Police crews swap the camera and the spotlight on a robot's mast by hand, wearing gloves and without tools. Both have a smooth round housing, 42 mm in diameter, and weigh up to 220 g. Design the holder; each robot has two, so we need 120 a year.

Measure from the housing's axis, which is horizontal. The holder stands on a flat printed bridge 38 mm below it. M4 screws come up through the bridge at ±14 mm from the axis, in the plane across the housing. The second holder's axis is 124 mm to the side.

The housing must not turn or slip when the robot drives over kerbs, and the holder will be opened and closed often. Rain, sun and a hose are normal.

Opening by hand and a grip that does not wear out decide this part. I print it in PA12 powder, which is tough and springs a little, as a split ring with a foot in one piece.

The ring has a 42 mm bore, a 5 mm wall and a width of 28 mm. A 2 mm slit on one side lets it close by up to 2 mm in circumference, about 0.6 mm in diameter, which takes up the housing's tolerance.

A vertical M5 hole, 29 mm from the axis, takes a T-handle screw that gloves can turn. A thread in nylon would soon strip, so the screw pulls on a 10 mm steel cross dowel, in a 10.2 mm hole through the full width below the slit.

The foot is flat, 38 mm below the axis, with two 5 mm holes for heat-set M4 inserts at ±14 mm. The holder reaches 37 mm to one side and 30 mm to the other, so two fit next to each other the same way round.

CAD program (CadQuery, mm):

```python
"""Pod clamp. Drawn about the axis of the camera or lamp that it grips."""

import cadquery as cq

CLEARANCE = {3: 3.4, 4: 4.5, 5: 5.5, 6: 6.6, 8: 9}
CHEEK_H = 28
CRADLE_T = 14
POD_Z = 80
POD_D = 42
POD_T = 28
POD_SCREWS = (-14, 14)
POD_CLAMP_X = -29
POD_CLAMP_Z = 24
POD_NUT_Z = -13

POD_FOOT = CHEEK_H + CRADLE_T - POD_Z

left = POD_CLAMP_X - 8
clamp = (
    cq.Workplane("XZ")
    .polyline([(-22, POD_FOOT), (26, POD_FOOT), (30, -20), (30, 4), (0, 4), (0, POD_CLAMP_Z), (left, POD_CLAMP_Z), (left, -20)])
    .close()
    .extrude(POD_T / 2, both=True)
    .edges("|Y")
    .fillet(3)
)
ring = cq.Workplane("XZ").circle(POD_D / 2 + 5).extrude(POD_T / 2, both=True)
bore = cq.Workplane("XZ").circle(POD_D / 2).extrude(POD_T, both=True)
slot = cq.Workplane("XZ").center(left / 2 - 1, 5).rect(-left, 2).extrude(POD_T, both=True)
clamp = clamp.union(ring).cut(bore).cut(slot)

nut_hole = cq.Workplane("XZ").center(POD_CLAMP_X, POD_NUT_Z).circle(10.2 / 2).extrude(POD_T, both=True)
clamp_hole = (
    cq.Workplane("XY", origin=(POD_CLAMP_X, 0, POD_CLAMP_Z))
    .circle(CLEARANCE[5] / 2)
    .extrude(-(POD_CLAMP_Z - POD_NUT_Z + 10))
)
foot_holes = (
    cq.Workplane("XY", origin=(0, 0, POD_FOOT))
    .pushPoints([(x, 0) for x in POD_SCREWS])
    .circle(5 / 2)
    .extrude(10)
)
clamp = clamp.cut(nut_hole).cut(clamp_hole).cut(foot_holes)

result = clamp
```
